- Upright wall in a medical machine's lower cabinet that carries its control units, about 8 kg, and on its front a shelf.
- Datum: centre plane (x) and ground (z).
- Below: a steel floor, top at z 134, with M4 threads at x -315, 0, 315, 18 mm behind the wall's front face.
- Above: a 40 mm frame rail in front of the wall, M4 threads at x -315, 0, 315, z 770. Posts leave 800 mm between them.
- Units behind it on M4 pairs, as middle (x, z) and pitch: (-270, 650), (-90, 650), (90, 650), (270, 650) and (60, 225) at 150; (240, 460) at 220; (-240, 460) at 170; (-200, 225) at 235.
- Circuit board: M3, 120 x 80, middle (-10, 460).
- Shelf: M4 at x -150, 0, 150, z 309.
- Some twenty cables and hoses, 4 to 5 mm thick, cross at (-180, 552).
- Dry, indoors. 100 a year.

Everything here is flat and full of holes, so one laser-cut sheet with one bend does it, and a new unit later costs only a changed cutting file. I take 2 mm galvanised steel, which needs no paint.

The sheet is 760 mm wide and reaches from the floor to z 784, just past the rail's screws. Its lower edge is folded back by 30 mm in all. This foot stands on the floor, takes three screws and keeps the long edge straight. Three more screws hold the top to the rail, so the wall is held along both edges.

Two millimetres is too thin for useful M4 threads, and nobody can hold a nut on the far side once the cabinet is full. All unit, shelf and board holes are sized for pressed-in clinch nuts: 5.4 mm for M4 and 4.25 for M3. The usual M3 nut has a shank of up to 4.22 mm, so a 4.2 mm hole would be 0.02 mm too tight for it.

The cables share one 60 mm hole, which takes a rubber grommet so that the cut edge cannot chafe them.

CAD program (CadQuery, mm):

```python
"""Electrical plate, seen from behind: x runs opposite to the brief's x, y up from 138 above the ground, z to the rear from the front face."""

import cadquery as cq

TUBE = 40
CLEAR = {2: 2.4, 3: 3.4, 4: 4.5, 5: 5.5, 6: 6.6}
CLINCH_HOLE = {3: 4.25, 4: 5.4}
POST_Z = (90, 1400)
DECK_Z, DECK_T, FLOOR_T, GANTRY_Z, GANTRY_PAD_T = 800, 10, 4, 1204, 6
FLOOR_Z = POST_Z[0] + TUBE + FLOOR_T
LEVELS = (POST_Z[0] + TUBE / 2, DECK_Z - DECK_T - TUBE / 2, GANTRY_Z - GANTRY_PAD_T - TUBE / 2, POST_Z[1] - TUBE / 2)  # middles of the rails
RAIL_BACK_X = (-315, 0, 315)
PASSAGE_AT = (-180, 552)
PASSAGE_D = 60
PLATE_T = 2
SHELF_Z = 327
SHELF_HOLES = (-150, 0, 150)
SHELF_SCREW_Z = SHELF_Z - 2 * PLATE_T - 14
ON_PLATE = {"Stepper drive": ([(-270, 650), (-90, 650), (90, 650)], 150), "Servo drive": ([(270, 650)], 150), "Computer": ([(240, 460)], 220), "Valve island": ([(-240, 460)], 170),
            "Power supply": ([(-200, 225)], 235), "Safety relay": ([(60, 225)], 150)}
BOARD_AT = (-10, 460)
BOARD_HOLES = (120, 80)


def grid(xs, ys):
    """All points of the given coordinates; each is one number or several."""
    xs, ys = ((v,) if isinstance(v, (int, float)) else v for v in (xs, ys))
    return [(x, y) for x in xs for y in ys]


def pair(pitch, middle=0):
    return middle - pitch / 2, middle + pitch / 2


def handed(hand, points):
    return [(hand * p[0], *p[1:]) for p in points]


def unit_screws(table):
    return [(x, y) for spots, pitch in table.values() for middle, y in spots for x in pair(pitch, middle)]


BOARD_SCREWS = grid(pair(BOARD_HOLES[0], -BOARD_AT[0]), pair(BOARD_HOLES[1], BOARD_AT[1]))


def electrical_plate():
    z0 = FLOOR_Z + 2 * PLATE_T
    top = LEVELS[1] + 14 - z0
    bend = 2 * PLATE_T  # outside radius; the inside radius is PLATE_T
    tip = bend + 26

    # web and flange in one folded profile
    plate = (
        cq.Workplane("YZ", origin=(-760 / 2, 0, 0))
        .moveTo(top, 0)
        .lineTo(0, 0)
        .tangentArcPoint((-bend, bend), relative=False)
        .lineTo(-bend, tip)
        .lineTo(-PLATE_T, tip)
        .lineTo(-PLATE_T, bend)
        .tangentArcPoint((0, PLATE_T), relative=False)
        .lineTo(top, PLATE_T)
        .close()
        .extrude(760)
        .edges("|Z and >Y").fillet(5)
        .edges("|Y and >Z").fillet(5)
    )

    # holes in the web
    for d, points in (
        (CLEAR[4], grid(RAIL_BACK_X, LEVELS[1])),
        (CLINCH_HOLE[4], handed(-1, unit_screws(ON_PLATE)) + grid(SHELF_HOLES, SHELF_SCREW_Z)),
        (CLINCH_HOLE[3], BOARD_SCREWS),
        (PASSAGE_D, handed(-1, [PASSAGE_AT])),
    ):
        plate = plate.cut(cq.Workplane("XY", origin=(0, -z0, 0)).pushPoints(points).circle(d / 2).extrude(PLATE_T))

    # holes in the flange
    return plate.cut(
        cq.Workplane("XZ", origin=(0, -PLATE_T, 0))
        .pushPoints(grid(RAIL_BACK_X, bend + 14))
        .circle(CLEAR[4] / 2)
        .extrude(PLATE_T)
    )


result = electrical_plate()
```
